- Servo drive under the cap of a robot joint: 48 V, 10 A lasting motor current.
- Datum: the joint's axis, 0° towards the side branch.
- Room: a bore of 111 mm.
- Fixing: three M3 screws on an 80 mm circle at 0°, 120° and 240°.
- Brake release: three M3 screws below, same circle, at 30°, 150° and 270°, turned with a 2.5 mm key while the board is in place.
- Link screws below: M4, heads 7 mm, on a 102 mm circle every 30° from 0°; they come out past the fitted board.
- Cap posts: hexagons of 5.5 mm on the same circle at 45°, 135°, 225° and 315°.
- Wires: one loom and its plug come up a 27 mm tube on the axis, held in a rubber grommet that must not turn. Another passes the edge at -22°; brake and encoder leads pass at 105° and 285°.
- Two 12-pin bus sockets, each with two pegs 12.5 mm apart.
- 1,200 a year.

I want the joint to come off the arm with its electronics fitted, so the outline follows the screws. A plain 100 mm disc of 1.6 mm FR4 would overlap the M4 heads. Ten scallops of 7.5 mm let them and their key past, and three of 7.2 mm clear the cap posts; a flat on the rim clears the other two screws and the fourth post.

The centre hole is 29 mm round with two flats 27 mm apart. The plug passes through it, and the flats stop the grommet from turning when the loom twists. The flat on the rim, 43 mm from the axis, also leaves 12.5 mm to the bore for the second loom. Two flats at 46 mm leave 9.5 mm for the brake and encoder leads.

Three 3.2 mm holes take the fixing screws. Three of 3.6 mm pass the key to the brake's release screws, so the board stays in when someone has to free the joint. Pairs of 1.7 mm holes locate the bus sockets. The profile is routed after the board is etched.

CAD program (build123d, mm):

```python
"""Shoulder drive board."""

import math
from dataclasses import dataclass
from functools import cache
from build123d import *

GRIP = 0.02  # of pressed pins and the wave generator; most bearing seats take half
HORN_ANGLES = (0, 120, 240)  # of the motor housing
HORN_RELIEF = 0.3  # they pass the deck freely
ENCODER_GAP, SENSOR, HEAD_BOARD = 0.6, (3, 3, 0.9), 1
MOTOR_HUB = 7.5
CARRIER_WEB = 2
RELEASE_HOLE = 3.6
BOARD = 1.6
HEAT_PLATE = 3
SPACER = 3
BRAKE_FLOAT = 1
REGISTER = 1.5  # front carrier into motor housing
SEAL_WIDTH = 4


@dataclass(eq=False)
class Joint:
    """One size of joint. Its z runs from the output face to the cap, and its x into the branch."""
    name: str
    d: float  # housing
    axis: float  # output face to branch axis
    branch: float  # joint axis to branch face
    blend: float
    top: float  # branch axis to the cap's crown
    seam: float  # branch axis to the middle of the cap's seam
    slant: float  # of that seam
    crown: float  # radius of the cap's top
    tilt: float  # of the cap's top
    cap_angles: tuple
    notch: float  # width of the cap's screw notches
    ring: float  # width of the chrome-plated seam ring
    pilot: float  # bore of the branch
    flange: float  # thickness of the branch flange
    link_circle: float
    link_angles: tuple  # where a straight driver passes over the cap's rim or under the deck
    count: int  # screws at each face
    screw: float
    circle: float  # output screws and cap screws
    clock: float  # first output screw on the next link
    access_angle: float  # first access hole in the housing
    access: float
    output: float  # thickness of the output flange
    size: int  # strain wave unit, hat type
    ratio: int
    gear_d: float
    hat: float
    race: float  # width of the crossed roller bearing
    roller_circle: float
    teeth_d: float
    spline_d: float
    spline_w: float
    spline_z: float  # back of the circular spline
    spline_circle: float
    web: float  # of the front carrier
    motor_flange: float
    deck: float  # the housing's wall that carries the drive
    motor: tuple  # outside, stator bore, rotor bore, stack, end winding, bare rim
    can_d: float  # motor housing
    bearing: tuple  # bore, outside, width
    front_fit: tuple  # grip and grade of the front bearing's journal, which holds the wave generator's thrust toward the cap
    seal_d: float
    nose: tuple  # of the motor shaft, and the outside of its seal
    spring: float  # wave washer as fitted
    back: float  # rear wall of the motor housing
    seat: float  # shaft ends
    flats: float
    circlip: tuple  # DIN 471: groove, thickness
    bore: float  # clear for the wires
    tube_d: float
    tube_grip: float  # of the tube in the output flange
    tube_bearing: tuple  # bore, outside, width
    brake: tuple  # outside, height
    encoder: tuple  # motor ring, output ring
    release: float  # angle of the brake's first release screw
    brake_lead: float  # angle at which its wires leave
    stack_circle: float
    horn_bore: float
    horn: float  # half its width
    ledge_angle: float  # from its screw to its ledge's
    plate_d: float
    bridge: float  # joint axis to the MOSFETs
    ear: float  # width of the heat plate's arms
    loom: float  # bore of the grommet that grips the loom
    post: float  # length of the cap posts
    board_d: float
    wire_gap: tuple  # the flat on the board that the loom passes: angle, distance
    lead_gap: float  # distance of the flats that the brake and encoder leads pass
    lengths: tuple  # of output, spline, motor and drive screws

    def __post_init__(self):
        self.r, self.branch_r, self.bore_r = self.d / 2, self.d / 2 - 0.5, self.gear_d / 2 + 0.5
        self.step = 360 / self.count
        self.race_z = self.output + self.hat + self.race
        self.web_z = self.spline_z + self.web
        self.deck_z = self.web_z - REGISTER + self.motor_flange
        self.bearing_z = self.spline_z + SEAL_WIDTH + 1.5
        self.rotor_z = self.bearing_z + self.bearing[2] + 1
        self.stack_z = self.rotor_z + 2
        self.stack_end = self.stack_z + self.motor[3]
        self.back_z = self.stack_end + self.motor[4] + 1
        self.brake_z = self.back_z + self.back
        self.brake_end = self.brake_z + self.brake[1]
        self.cam_z, self.cam_end = self.spline_z - self.spline_w - 1, self.spline_z - 0.5
        self.boss_z = self.output + 2 * SEAL_WIDTH
        self.shaft_z, self.nose_z = self.boss_z - SEAL_WIDTH + 0.5, self.cam_z - self.circlip[1] - 3.5
        self.track_z = self.brake_end + 4.6
        self.journal_end, self.ring_z, self.shaft_end = self.brake_z - BRAKE_FLOAT, self.track_z - MOTOR_HUB, self.track_z - 2
        self.head_z = self.track_z + ENCODER_GAP + SENSOR[2]
        self.carrier_z = self.head_z + HEAD_BOARD
        self.plate_z = self.carrier_z + CARRIER_WEB + 0.5
        self.post_z = self.plate_z + HEAT_PLATE
        self.tube_end = self.post_z + 0.4
        self.board_z = self.post_z + SPACER
        self.horn_r, self.ledge_angles = self.can_d / 2 - HORN_RELIEF, [a + self.ledge_angle for a in HORN_ANGLES]
        self.release_angles = [a + self.release for a in HORN_ANGLES]
        self.access_angles = self.angles(self.access_angle)
        between = self.angles(self.access_angle + self.step / 2)
        self.motor_angles = between[1::self.count // 2]
        self.drive_angles = [a for a in between if a not in self.motor_angles]
        self.flange_angles = self.angles(self.clock + self.step / 2)[1::self.count // 4]
        self.dowel_at = polar(self.link_circle / 2 - 1, self.step / 4 + 0.5)

    def angles(self, first=0):
        return [first + k * self.step for k in range(self.count)]


def polar(r, angle, z=0):
    return Vector(r * math.cos(math.radians(angle)), r * math.sin(math.radians(angle)), z)


def circle(d, angles, z=0):
    return [polar(d / 2, a, z) for a in angles]


SHOULDER = Joint(
    "Shoulder", d=117, axis=64, branch=69, blend=6, top=72.5, seam=41, slant=20, crown=700, tilt=3, cap_angles=(45, 135, 225, 315), notch=9, ring=4.5,
    pilot=86, flange=8, link_circle=97, link_angles=(0, 25, 50, 130, 155, 180, 205, 230, 310, 335),
    count=12, screw=4, circle=102, clock=15, access_angle=0, access=7.5, output=5,
    size=25, ratio=120, gear_d=110, hat=3.3, race=18.7, roller_circle=88, teeth_d=63.5, spline_d=85, spline_w=10, spline_z=39, spline_circle=77,
    web=5, motor_flange=5.5, deck=8, motor=(85, 63, 51, 13, 5.5, 2.2), can_d=92, bearing=(40, 52, 7), front_fit=(0.015, "js5"), seal_d=47, nose=(35, 42), spring=1.5, back=10,
    seat=38, flats=36.4, circlip=(36, 1.75), bore=27, tube_d=30, tube_grip=0.06, tube_bearing=(30, 37, 4), brake=(72, 17), encoder=(58, 44),
    release=30, brake_lead=103, stack_circle=80, horn_bore=73, horn=6.5, ledge_angle=15, plate_d=72, bridge=34.5, ear=16,
    loom=3.8, post=12, board_d=100, wire_gap=(-22, 43), lead_gap=46, lengths=(35, 20, 12, 20))
ELBOW = Joint(
    "Elbow", d=97, axis=56, branch=62, blend=6, top=66, seam=33.5, slant=22, crown=600, tilt=3, cap_angles=(45, 135, 225, 315), notch=9, ring=4.5,
    pilot=68, flange=7, link_circle=79, link_angles=SHOULDER.link_angles,
    count=12, screw=3, circle=84, clock=1, access_angle=0, access=6, output=4,
    size=20, ratio=100, gear_d=90, hat=3, race=17, roller_circle=72, teeth_d=50.8, spline_d=70, spline_w=8.5, spline_z=33.5, spline_circle=62,
    web=5, motor_flange=5, deck=6, motor=(70, 51, 40, 10, 5, 2), can_d=76, bearing=(30, 42, 7), front_fit=(GRIP / 2, "js6"), seal_d=37, nose=(25, 32), spring=1.5, back=10,
    seat=28, flats=26, circlip=(26.6, 1.5), bore=18, tube_d=20, tube_grip=0.05, tube_bearing=(20, 27, 4), brake=(60, 14), encoder=(46, 34),
    release=30, brake_lead=101, stack_circle=67, horn_bore=61, horn=5.5, ledge_angle=15, plate_d=58, bridge=26.5, ear=13,
    loom=2.6, post=10, board_d=83, wire_gap=(-24, 36), lead_gap=38, lengths=(30, 20, 10, 16))
WRIST = Joint(
    "Wrist", d=77, axis=48, branch=50, blend=5.5, top=56, seam=22, slant=28, crown=300, tilt=5, cap_angles=(0, 125, 235), notch=6.5, ring=3.5,
    pilot=50, flange=7, link_circle=59, link_angles=(0, 50, 130, 180, 230, 310),
    count=8, screw=3, circle=64, clock=23.5, access_angle=22.5, access=6.8, output=4,
    size=14, ratio=100, gear_d=70, hat=2.4, race=14.1, roller_circle=53, teeth_d=35.6, spline_d=50, spline_w=6, spline_z=27.5, spline_circle=44,
    web=4, motor_flange=4.5, deck=6, motor=(50, 35, 26, 8, 4, 1.6), can_d=55, bearing=(20, 27, 4), front_fit=(GRIP / 2, "js6"), seal_d=26, nose=(18, 24), spring=1.2, back=6.5,
    seat=19, flats=18.1, circlip=(18, 1.2), bore=13, tube_d=15, tube_grip=0.04, tube_bearing=(15, 21, 4), brake=(41, 12), encoder=(38, 28),
    release=100, brake_lead=280, stack_circle=49, horn_bore=43, horn=4, ledge_angle=20, plate_d=43, bridge=20, ear=6.5,
    loom=2, post=10, board_d=65, wire_gap=(-36, 28), lead_gap=28, lengths=(25, 16, 10, 16))


def radial(d, angles, z=0):
    """Places on a circle, each with its x pointing outward."""
    return [Rot(0, 0, a) * Pos(d / 2, 0, z) for a in angles]


BOARD_HOLE, POST_NOTCH = 3.2, 7.2
BUS_PITCH, BUS_PEG = 2.5, 1.7  # Molex Nano-Fit sockets, placed by the middle between their two pegs
BUS_COLUMNS = {SHOULDER: {"centre": 6, "edge": 6}, ELBOW: {"centre": 4, "edge": 6}, WRIST: {"centre": 4, "edge": 5}}
CENTRE_ANGLE = {SHOULDER: 64, ELBOW: 64, WRIST: 45}
BUS_MOUTHS = {j: {"centre": angle + 180, "edge": 0} for j, angle in CENTRE_ANGLE.items()}
SOCKETS = {SHOULDER: {"centre": polar(34, CENTRE_ANGLE[SHOULDER]), "edge": Vector(7, -26), "motor": Vector(-42.5, 0)},
           ELBOW: {"centre": polar(26.5, CENTRE_ANGLE[ELBOW]), "edge": Vector(5, -20.5), "motor": Vector(-34.5, 0)},
           WRIST: {"centre": polar(20.7, CENTRE_ANGLE[WRIST]), "edge": Vector(3.5, -14.1), "motor": Vector(-27, 0)}}
LEAD_SOCKETS = {SHOULDER: {"brake": (105, 0), "encoder": (285, 0)}, ELBOW: {"brake": (105, -1), "encoder": (285, 0)}, WRIST: {"brake": (270, -4.6), "encoder": (270, 4)}}


@cache
def make_drive_board(j):
    """Its rim is scalloped for the output screws, so that a finished joint is bolted on or taken off with its board in place."""
    posts, ways = circle(j.circle, j.cap_angles), circle(j.circle, j.access_angles)
    with BuildPart() as board:
        with BuildSketch():
            Circle(j.board_d / 2)
            with BuildSketch(mode=Mode.SUBTRACT):  # two flats key the grommet
                Circle(j.bore / 2 + 1)
                Rectangle(j.board_d, j.bore, mode=Mode.INTERSECT)
            with Locations(posts):
                Circle(POST_NOTCH / 2, mode=Mode.SUBTRACT)
            with Locations(ways):
                Circle(j.access / 2, mode=Mode.SUBTRACT)
            for post, screw_way in ((a, b) for a in posts for b in ways if (a - b).length < POST_NOTCH):
                SlotCenterPoint((post + screw_way) / 2, post, POST_NOTCH, mode=Mode.SUBTRACT)
            for angle, distance in (j.wire_gap, *[(angle, j.lead_gap) for angle, _ in LEAD_SOCKETS[j].values()]):
                with Locations(radial(2 * distance, [angle])):
                    Rectangle(20, j.board_d, align=(Align.MIN, Align.CENTER), mode=Mode.SUBTRACT)
        extrude(amount=BOARD)
        with Locations(circle(j.stack_circle, HORN_ANGLES)):
            Hole(BOARD_HOLE / 2)
        with Locations(circle(j.stack_circle, j.release_angles)):
            Hole(RELEASE_HOLE / 2)
        for name, columns in BUS_COLUMNS[j].items():
            with Locations(Pos(SOCKETS[j][name]) * Rot(0, 0, BUS_MOUTHS[j][name])):
                with GridLocations(0, BUS_PITCH * (columns - 1), 1, 2):
                    Hole(BUS_PEG / 2)
    return board.part


result = make_drive_board(SHOULDER)
```
